The middle shell of an upright vacuum pump is a vacuum wall that also sheds about 150 W to a fan's air at 32 °C. Heights count from its lower face. It stands on a base with a 169.9 mm spigot, 4 mm high. At 138 mm it carries a steel casing, 236 mm across, with a 196 mm socket 4.5 mm deep. Inside, a sleeve hangs on a step at 77 mm; it is 169.5 mm across below and 189.9 above.

At 0° and 46 mm up, an outlet pipe with a 60 mm square flange and 38 mm passage bolts to a flat 102 mm from the axis. At 195° and 20 mm up, a 32 mm square electrical connector needs a flat at the same distance and an 18 mm hole, through which its wires are drawn. At 90° and 128 mm up, users let air in slowly. Yearly: 400.

Fins and a leak-tight wall in one piece suggest 6061 turned from thick tube, with the fins cut by a grooving tool. At 400 a year a casting's tooling and pores aren't worth it.

Ten fins, 12 mm deep, have 0.16 m² on their sides. At 30 W/m²K, 150 W makes them about 30 K warmer than the air. The top rim stays 19.5 mm thick, because eight M8 threads for the casing end in it.

Both square pockets are milled 4 mm below the fin roots, so each seal lies on unbroken metal. The outlet's blind M5 holes stay below the 77 mm step, where the wall is thick; above it they would break into the wider bore. The connector's hole is chamfered inside to spare the wires. Air enters through a 0.8 mm jet behind an M10 × 1 port. Anodising leaves seats and threads bare.

The model, in CadQuery:

```python
"""Body."""

import math
import cadquery as cq


class Thread:
    def __init__(self, d, pitch, core, clear, depth):
        self.d, self.pitch, self.core, self.clear, self.depth = d, pitch, core, clear, depth


M3 = Thread(3, 0.5, 2.5, 3.4, 7)
M5 = Thread(5, 0.8, 4.2, 5.5, 11)
M6, M8 = Thread(6, 1, 5, 6.6, 14), Thread(8, 1.25, 6.8, 9, 15)
M10X1 = Thread(10, 1, 9, 15, 11)
RUN_OUT = 2  # pitches of drilled hole under a thread
WIDE_FIT = 0.12
SEAL_W = 4
SEAL_H = 2.3
BODY_D = 236
WAIST_D = 226
SPIGOT_H = 4
CHASSIS_PCD = 194
BODY_H, FIN_ROOT = 138, 212
FIN_GAPS = [(10 + 10 * k, 6) for k in range(7)] + [(80 + 15 * k, 8.5) for k in range(3)]  # lower edge, width
WAIST_H = 6
BODY_BORE, STACK_BORE, STEP_Z, SPIGOT_D = 170, 190, 77, 196  # the step lies above the stub's blind screw holes
PORT_FLAT, OUTLET_Z, OUTLET_BORE, POCKET_PLAY = 102, 46, 38, 2
STUB_SIDE = 60
STUB_PITCH = 46
STUB_D = 44
SOCKET_ANGLE, SOCKET_Z = 195, 20
SOCKET_SIDE = 32
SOCKET_PITCH = 24
SOCKET_HOLE = 18
SOCKET_SEAL_D = 23.5
SOCKET_SEAL_H = 1.5
VENT_SEAT = 113
VENT_Z = 128
VENT_JET = 0.8
CASING_PCD = 216
SOCKET_CHAMFER = 1


def circle(pcd, count, start=0, z=0, under=False):
    """Places on a bolt circle; their z points out of the face."""
    plane = cq.Plane(origin=(0, 0, z), xDir=(1, 0, 0), normal=(0, 0, -1 if under else 1))
    return cq.Workplane(plane).polarArray(pcd / 2, start, 360, count)


def side(angle, radius, z):
    """A place whose z points outward and whose y points up."""
    c, s = math.cos(math.radians(angle)), math.sin(math.radians(angle))
    return cq.Workplane(cq.Plane(origin=(radius * c, radius * s, z), xDir=(-s, c, 0), normal=(c, s, 0)))


CHASSIS_HOLES = circle(CHASSIS_PCD, 6, under=True)
CASING_HOLES = circle(CASING_PCD, 8, 22.5, BODY_H)
VENT_PORT = side(90, VENT_SEAT, VENT_Z)
OUTLET, SOCKET = side(0, PORT_FLAT, OUTLET_Z), side(SOCKET_ANGLE, PORT_FLAT, SOCKET_Z)
SOCKET_MOUTH = side(SOCKET_ANGLE, BODY_BORE / 2 - SOCKET_CHAMFER, SOCKET_Z)


def drilled(part, places, d, depth):
    return part.cut(places.circle(d / 2).extrude(-depth))


def tapped(part, places, thread):
    part = drilled(part, places, thread.d, thread.depth)
    return drilled(part, places, thread.core, thread.depth + RUN_OUT * thread.pitch)


def body_blank():
    seal, top = BODY_BORE + 2 * SEAL_W, BODY_H + SPIGOT_H
    corners = [(BODY_BORE, SEAL_H), (seal, SEAL_H), (seal, 0), (WAIST_D, 0), (WAIST_D, WAIST_H), (BODY_D, WAIST_H),
               (BODY_D, BODY_H - 0.5), (BODY_D - 2 * 0.5, BODY_H), (SPIGOT_D - WIDE_FIT, BODY_H),
               (SPIGOT_D - WIDE_FIT, top), (STACK_BORE, top), (STACK_BORE, STEP_Z), (BODY_BORE, STEP_Z)]
    blank = (
        cq.Workplane("XZ")
        .polyline([(d / 2, z) for d, z in corners])
        .close()
        .revolve(360, (0, 0, 0), (0, 1, 0))
        .faces(">Z")
        .edges()
        .chamfer(0.5)
    )
    for z, width in FIN_GAPS:
        gap = cq.Workplane("XY", origin=(0, 0, z)).circle(BODY_D / 2).circle(FIN_ROOT / 2).extrude(width)
        blank = blank.cut(gap)
    return blank


body = body_blank()
body = tapped(body, CASING_HOLES, M8)
body = tapped(body, CHASSIS_HOLES, M6)
for port, flange, pitch, thread in (OUTLET, STUB_SIDE, STUB_PITCH, M5), (SOCKET, SOCKET_SIDE, SOCKET_PITCH, M3):
    size = flange + 2 * POCKET_PLAY
    pocket = cq.Sketch().rect(size, size).vertices().fillet((size - pitch) / 2)
    body = body.cut(port.placeSketch(pocket).extrude(BODY_D / 2 - PORT_FLAT + 1))
    body = tapped(body, port.rarray(pitch, pitch, 2, 2), thread)
body = drilled(body, OUTLET, OUTLET_BORE, PORT_FLAT / 2)
body = drilled(body, OUTLET, STUB_D + 2 * SEAL_W, SEAL_H)
body = drilled(body, SOCKET, SOCKET_HOLE, PORT_FLAT / 2)
body = drilled(body, SOCKET, SOCKET_SEAL_D, SOCKET_SEAL_H)
# the wires are drawn over this edge
mouth = cq.Solid.makeCone(SOCKET_HOLE / 2 + 2 * SOCKET_CHAMFER, SOCKET_HOLE / 2, 2 * SOCKET_CHAMFER,
                          SOCKET_MOUTH.plane.origin, SOCKET_MOUTH.plane.zDir)
body = body.cut(cq.Workplane(obj=mouth))
body = body.cut(VENT_PORT.circle(M10X1.clear / 2).extrude(BODY_D / 4))
body = tapped(body, VENT_PORT, M10X1)
body = drilled(body, VENT_PORT, VENT_JET, VENT_SEAT / 2)

result = body
```
